- An idler gear that passes motion from a worm to a small pinion in a gripper finger; three per gripper, 150 a year.
- Worm: hardened steel, module 1, 20 degrees, one right-hand start, pitch radius 10.25 mm, lead angle 2.8 degrees. Its axis crosses at 25 mm from this gear's axis.
- Pinion: 13 teeth, left-hand helix of 2.8 degrees, module 1, profile shift +0.25, face 4.5 mm wide, on a parallel axis 21.5 mm away.
- Runs on two flanged ball bearings, 6 x 13 x 3.5 mm, with flanges 15 x 1 mm included in that width. The supports touch their inner rings and stand 7.5 mm apart.
- Worst tooth load: 680 N, when one finger takes the whole drive.
- Turns about 33 degrees back and forth, slowly, open and greased.

The pinion's distance sets the tooth count: 2 x 21.5 − 13 = 30 teeth. Its shift of +0.25 is answered with −0.25 here, which keeps the centres at 21.5 mm and also gives the worm its 10.25 mm pitch radius.

Width comes from the bearings. With flanges outside, each reaches 2.5 mm into the bore, so 5.2 mm holds both with 0.2 mm between them. Over the flanges that makes 7.2 mm, and leaves 0.3 mm of play between the supports.

The pinion bears on 4.5 mm of the width, and the minus shift thins the tooth root to a Lewis factor of about 0.29. At 680 N on the tip of one tooth, the root sees 680 / (4.5 x 0.29) = 521 MPa. Hard-drawn phosphor bronze runs well on hardened steel, but yields at about 400 in bar thick enough for this 31.5 mm blank. So in that bronze the teeth would be overloaded by some 30% when one finger takes the whole drive. The wheel is therefore made of copper-nickel-tin bronze CuNi15Sn8, aged to a yield of at least 700 MPa, which runs well on hardened steel too. That is 700 / 521 = 1.3 times the worst stress. The bar is bought aged, so that no later heat treatment moves the bore or the teeth.

The blank is turned and its bore reamed to 12.99 mm for a press fit, then hobbed at the worm's lead angle, so that the teeth lie along the thread. They are straight across, with no throat, and bed in as they run. A tin coat helps with that.

CAD program (CadQuery, mm):

```python
"""Wheel."""

import math
import cadquery as cq

LEAD_IN = 0.4


def polar(length, angle):
    return (length * math.cos(math.radians(angle)), length * math.sin(math.radians(angle)))


def tan(angle):
    return math.tan(math.radians(angle))


MODULE, PRESSURE_ANGLE = 1, 20
WHEEL_TEETH = 30
SHIFT = 0.25  # plus on the pinion and minus on the wheel, against undercut
WHEEL_BACKLASH = 0.04
WHEEL_R = 25
WHEEL_W = 5.2
BEARING_D = 13
BEARING_SEAT = BEARING_D - 0.01
WORM_PITCH_R = WHEEL_R - MODULE * (WHEEL_TEETH / 2 - SHIFT)
LEAD_ANGLE = math.degrees(math.atan(MODULE / 2 / WORM_PITCH_R))


def gear_outline(teeth, shift, backlash):
    """Involute teeth, the first one on +x."""
    pitch_r = MODULE * teeth / 2
    base_r = pitch_r * math.cos(math.radians(PRESSURE_ANGLE))
    root_r, tip_r = pitch_r + MODULE * (shift - 1.25), pitch_r + MODULE * (shift + 1)
    thickness = MODULE * (math.pi / 2 + 2 * shift * tan(PRESSURE_ANGLE)) - backlash

    def involute(r):
        angle = math.acos(base_r / r)
        return math.tan(angle) - angle

    flank = [(r, math.degrees(thickness / (2 * pitch_r) + involute(pitch_r) - involute(r))) for r in (base_r + (tip_r - base_r) * (k / 5) ** 2 for k in range(6))]
    pitch = 360 / teeth
    root_half = flank[0][1] + math.degrees(0.12 * MODULE / root_r)
    outline = cq.Workplane("XY").moveTo(*polar(root_r, -root_half))
    for middle in (k * pitch for k in range(teeth)):
        rising = [polar(r, middle - half) for r, half in flank]
        falling = [polar(r, middle + half) for r, half in reversed(flank)]
        outline = (
            outline.lineTo(*rising[0])
            .spline(rising[1:], includeCurrent=True)
            .threePointArc(polar(tip_r, middle), falling[0])
            .spline(falling[1:], includeCurrent=True)
            .lineTo(*polar(root_r, middle + root_half))
            .threePointArc(polar(root_r, middle + pitch / 2), polar(root_r, middle + pitch - root_half))
        )
    return outline.close()


def twist(teeth, width):
    """Degrees by which teeth at the worm's lead angle turn across their width."""
    return math.degrees(2 * width * tan(LEAD_ANGLE) / (MODULE * teeth))


def helical(teeth, shift, backlash, width, hand):
    """Teeth about z = 0; hand is 1 for right and -1 for left."""
    angle = hand * twist(teeth, width)
    return (
        gear_outline(teeth, shift, backlash)
        .twistExtrude(width, angle)
        .rotate((0, 0, 0), (0, 0, 1), -angle / 2)
        .translate((0, 0, -width / 2))
    )


def pin_hole(d, outer):
    """A bore along z, out to outer on both sides, with a lead-in at each mouth."""
    side = [(d / 2, outer - LEAD_IN), (d / 2 + LEAD_IN, outer), (0, outer)]
    return (
        cq.Workplane("XZ")
        .polyline(side + [(r, -z) for r, z in reversed(side)])
        .close()
        .revolve(360, (0, 0, 0), (0, 1, 0))
    )


# Of CuNi15Sn8, aged to a yield of at least 700 MPa, as a tooth's root sees 521
# The hob cuts no throat; the flanks bed in to the worm as they are run in
wheel = helical(WHEEL_TEETH, -SHIFT, WHEEL_BACKLASH, WHEEL_W, 1).cut(pin_hole(BEARING_SEAT, WHEEL_W / 2))

result = wheel
```
